- Job: hold the outer bearing of a rover's suspension pivot and close one end of its belly housing.
- Datum: pivot axis on the plate's inboard face; u across, v up, z outboard, in mm.
- Bearing 40 × 68 × 15, outer face at z = 18. It brings 2.1 kN radially, twice that in a bump, and thrust toward the inboard side.
- Floor above, underside at v = 50: M6 screws at u ±45 and ±120, a 6 mm dowel at u = 82, all at z = 9.
- Cover below, at v = -77: M4 screws at u ±16 and ±48, z = 9. Its sides slope at 60°; their inner faces are at u ±78.8 at the foot and ±152.2 at the top. Sand must stay out; 3 mm foam strip is available.
- Two 12 mm webs meet the inboard face at u = ±50, with M6 threads at v = -58 and 22 and 6 mm dowels at v = -44. Each pulls inboard with 1 kN, twice that in a bump.
- Two a year.

The plate takes a bearing, a floor and two webs in different directions, so I mill it from 6061 plate. It is 18 mm thick: 15 mm for the bearing and a 3 mm lip, bored to 62 mm, that takes the thrust.

The sloping edges stay 2 mm inside the cover. The 3 mm foam strip is squeezed by a third there and seals without a machined fit.

The webs' M6 screws enter from outboard. Their heads are sunk 6.5 mm, which leaves 11.5 mm under them and keeps the outer face flush. Holes 7 mm deep take the webs' dowels.

Floor and cover screws go into threads in the edges. Between these and the webs the metal does little, so two pockets, 14 mm deep with 8 mm corners, lighten the plate from the inboard side. A 4 mm wall remains and keeps the housing closed.

CAD program (build123d, mm):

```python
"""End plate. z runs outboard; the pivot is the origin."""

import math
from build123d import *

PIVOT_Z = 456
BOX_Z = 506
SIDES = (-1, 1)
TIGHT = 0.005
LEAD_IN = 0.5
PRESS = 0.02
CLEAR = {3: 3.4, 4: 4.5, 5: 5.5, 6: 6.6, 8: 9}
PITCH = {3: 0.5, 4: 0.7, 5: 0.8, 6: 1, 8: 1.25}
CORE = {3: 2.5, 4: 3.3, 5: 4.2, 6: 5, 8: 6.8}
COUNTERBORE = {4: 8, 5: 10, 6: 11}
HIGH = (Align.CENTER, Align.CENTER, Align.MAX)


def both(*values):
    return sorted({s * v for v in values for s in SIDES})


SHEET = 2
BELLY_H = 129
BELLY_FOOT = 160
BELLY_SLOPE = 60
BELLY_Z = BOX_Z - BELLY_H
END_T = 18
PLATE_TOP, PLATE_FOOT = BOX_Z - PIVOT_Z, BELLY_Z + SHEET - PIVOT_Z  # from the pivot's axis
GASKET_ROOM = 2


def slope_at(v, inside):
    """The point at height v over the pivot that lies so far inside the belly's sloping skin."""
    a = math.radians(BELLY_SLOPE)
    return BELLY_FOOT / 2 + (v + PIVOT_Z - BELLY_Z) / math.tan(a) - (SHEET + inside) / math.sin(a), v


END_EDGE = [slope_at(v, GASKET_ROOM) for v in (PLATE_FOOT, PLATE_TOP)]
END_OUTLINE = [(-u, v) for u, v in END_EDGE[::-1]] + END_EDGE
END_POCKETS = [[(s * u, v) for u, v in ((60, 26), (60, -56), (78, -56), (122, 26))] for s in SIDES]
END_POCKET_DEPTH, POCKET_R, PLATE_R = 14, 8, 0.5
END_TOP_AT = both(45, 120)
PLATE_FOOT_AT = both(16, 48)
PLATE_TAP = 12
END_DOWEL_AT = 82
PLATE_DOWEL = 11
STAY_AT = [(u, -58) for u in both(32)]
OUTER_BEARING = (40, 68, 15)
TRUSS_Y = both(50)
TRUSS_LOW = STAY_AT[0][1]
TRUSS_HIGH = 22
TRUSS_DOWEL_AT = -44
TRUSS_GRIP = 11.5
PIN = (6, 14)
PIN_ROOM = 7
TRUSS_END_SCREWS = [(u, v) for u in TRUSS_Y for v in (TRUSS_LOW, TRUSS_HIGH)]
TRUSS_DOWELS = [(u, TRUSS_DOWEL_AT) for u in TRUSS_Y]


def level(z):
    return Plane.XY.offset(z)


def drill(face, spots, d, depth):
    """Holes from a face into the piece that is being built."""
    with Locations(face), Locations(*spots):
        Cylinder(d / 2, depth, align=HIGH, mode=Mode.SUBTRACT)


def tap_drill_depth(m, depth):
    return depth + 2 * PITCH[m]


def tap(face, spots, m, depth):
    """Blind metric threads, with the core hole that runs on under them."""
    drill(face, spots, m, depth)
    drill(face, spots, CORE[m], tap_drill_depth(m, depth))


def seat(face, spots, d, depth, edge=LEAD_IN):
    """Bores with a lead-in."""
    drill(face, spots, d, depth)
    with Locations(face), Locations(*spots):
        Cone(d / 2 - 1, d / 2 + edge, edge + 1, align=HIGH, mode=Mode.SUBTRACT)


def counterbore(face, spots, m, sink, depth):
    drill(face, spots, CLEAR[m], depth)
    drill(face, spots, COUNTERBORE[m], sink)


def rounded(points, radius=None, plane=Plane.XY):
    """A polygon with round corners; a point may bring its own radius."""
    with BuildSketch(plane) as sketch:
        with BuildLine():
            FilletPolyline(*[p[:2] for p in points], radius=radius or [p[2] for p in points], close=True)
        make_face()
    return sketch.sketch


def plate_edge_holes(thickness, top_at, dowel_at):
    top = Plane((0, PLATE_TOP, thickness / 2), (1, 0, 0), (0, 1, 0))
    tap(top, [(u, 0) for u in top_at], 6, PLATE_TAP + 2)
    drill(top, [(dowel_at, 0)], 6 - PRESS, PLATE_DOWEL)
    tap(Plane((0, PLATE_FOOT, thickness / 2), (1, 0, 0), (0, -1, 0)), [(u, 0) for u in PLATE_FOOT_AT], 4, PLATE_TAP - 2)


def web_holes(thickness, screws):
    """The belly webs meet the face at z = 0"""
    counterbore(level(thickness), screws, 6, thickness - TRUSS_GRIP, thickness)
    drill(level(PIN_ROOM), TRUSS_DOWELS, PIN[0], PIN_ROOM)


with BuildPart() as part:
    extrude(rounded(END_OUTLINE, PLATE_R), END_T, dir=(0, 0, 1))
    seat(level(END_T), [(0, 0)], OUTER_BEARING[1] - TIGHT, OUTER_BEARING[2])
    drill(level(END_T), [(0, 0)], OUTER_BEARING[1] - 6, END_T)
    for pocket in END_POCKETS:
        extrude(rounded(pocket, POCKET_R), END_POCKET_DEPTH, dir=(0, 0, 1), mode=Mode.SUBTRACT)
    plate_edge_holes(END_T, END_TOP_AT, END_DOWEL_AT)
    web_holes(END_T, TRUSS_END_SCREWS)

result = part.part
```
